The seconds hand of a watch sits on the dial side, but its drive lies above the movement. This pinion joins them through the hollow arbor of the minute hand. Depths count from the inner face of the top jewel, toward the dial.

- Top jewel: 0.2 mm hole, 0.35 mm thick.
- Driving wheel: 75 teeth, 8 turns an hour, axis 5.3 mm away, at depth 0.25 to 0.45. The hand must turn once a minute.
- A leaf spring with a 0.6 mm hole pushes the pinion toward the jewel with 10 mN, at depth 0.75.
- Hollow arbor: 0.6 mm bore, from 1.3 to 7.25, turning once an hour. It is the lower bearing.
- Hand's pipe: 0.4 mm bore, to be pressed on, from 7.35 to 8.4.
- Friction counts, since it comes off the balance's swing.
- 6,000 a year.

One turn a minute from 8 an hour is 7.5 to 1, so the pinion has 10 leaves. They are 0.35 mm long and overlap the 0.2 mm wheel at both ends.

The arbor is 8.55 mm long, and a full-length fit in the bore would drag. So only a journal 0.57 mm across and 0.75 mm long, next to the hand, runs there. Between journal and collar the shaft drops to 0.45 mm, 0.075 mm clear of the bore all round. At the top a 0.19 mm pivot runs in the jewel.

Under the leaves a 0.8 mm collar gives the leaf spring a face to push on, 0.1 mm wide round its hole. The hand's end is 0.41 mm, a press fit in the pipe, with the journal's shoulder as the stop.

O1 tool steel takes the hardness and polish that the pivot needs. The long arbor is turned a short length at a time, so that it doesn't bend away from the tool. Then the leaves are broached.

CAD program (FreeCAD, mm):

```python
"""Seconds pinion. The top jewel's inner face lies at z = 3.2, and the dial toward -z."""

from math import cos, degrees, dist, radians, sin, sqrt

import FreeCAD as App
import Part
from FreeCAD import Vector


def polar(radius, angle):
    return radius * cos(radians(angle)), radius * sin(radians(angle))


def module_of(a, b, teeth, leaves):
    return 2 * dist(a, b) / (teeth + leaves)


PLAY = 0.03
SHAKE = 0.01  # side play of the pivot in its jewel
FINE = 0.01  # pressed under 0.6: the holes scatter by more, so these pairs are sorted by gauge first
COCK_ROOF = 3.2
JEWEL_T = 0.35
PIVOT_HOLE = 0.2
SECONDS_HOLE = 0.6
CENTRE = (0, 0)
THIRD = polar(5.3, 56)
DRIVING_TEETH, SECONDS_LEAVES = 75, 10
SECONDS_MODULE = module_of(THIRD, CENTRE, DRIVING_TEETH, SECONDS_LEAVES)
LEAF = (1.15, 0.75, 1.65, 0.85)
PIVOT_D = PIVOT_HOLE - SHAKE
FULL = 20  # the teeth keep their full height
SECONDS_HAND_HOLE = 0.65
PIPE_BORE = 0.4
SECONDS_PIPE = [(0.9, -5.2), (SECONDS_HAND_HOLE, -5.1), (0.9, -4.9), (0, -4.15)]  # rivet head, neck, pipe
SECONDS_ARBOR = [(PIPE_BORE + FINE, -5), (SECONDS_HOLE - PLAY, SECONDS_PIPE[-1][1]), (0.45, -3.4), (0.8, 2.45),  # only a short journal runs in the hollow arbor
                 (FULL, 2.7), (0.5, 3.05), (PIVOT_D, COCK_ROOF - PLAY), (0, COCK_ROOF + JEWEL_T)]


def turned(steps):
    cylinders = [
        Part.makeCylinder(d / 2, high - low, Vector(0, 0, low))
        for (d, low), (_, high) in zip(steps, steps[1:])
    ]
    return cylinders[0].multiFuse(cylinders[1:])


def flank(start, end, radius):
    """Arc that bulges to the right of the way from start to end."""
    chord = end - start
    sagitta = radius - sqrt(radius ** 2 - (chord.Length / 2) ** 2)
    outward = Vector(chord.y, -chord.x, 0).normalize()
    return Part.Arc(start, (start + end) * 0.5 + outward * sagitta, end).toShape()


def toothed(teeth, module, form):
    thick, addendum, dedendum, ogive = (module * size for size in form)
    pitch = module * teeth / 2
    half = degrees(thick / 2 / pitch)
    following = 360 / teeth - half
    edges = []
    for k in range(teeth):
        angle = 360 * k / teeth
        start = Vector(*polar(pitch, angle - half))
        tip = Vector(*polar(pitch + addendum, angle))
        end = Vector(*polar(pitch, angle + half))
        edges += [flank(start, tip, ogive), flank(tip, end, ogive)]
        edges += Part.makePolygon([
            end,
            Vector(*polar(pitch - dedendum, angle + half)),
            Vector(*polar(pitch - dedendum, angle + following)),
            Vector(*polar(pitch, angle + following)),
        ]).Edges
    return Part.Face(Part.Wire(edges))


steps = SECONDS_ARBOR
low, high = steps[0][1], steps[-1][1]

leaves = toothed(SECONDS_LEAVES, SECONDS_MODULE, LEAF).extrude(Vector(0, 0, high - low))
leaves.translate(Vector(0, 0, low))

result = leaves.common(turned(steps)).removeSplitter()
Part.show(result)
```
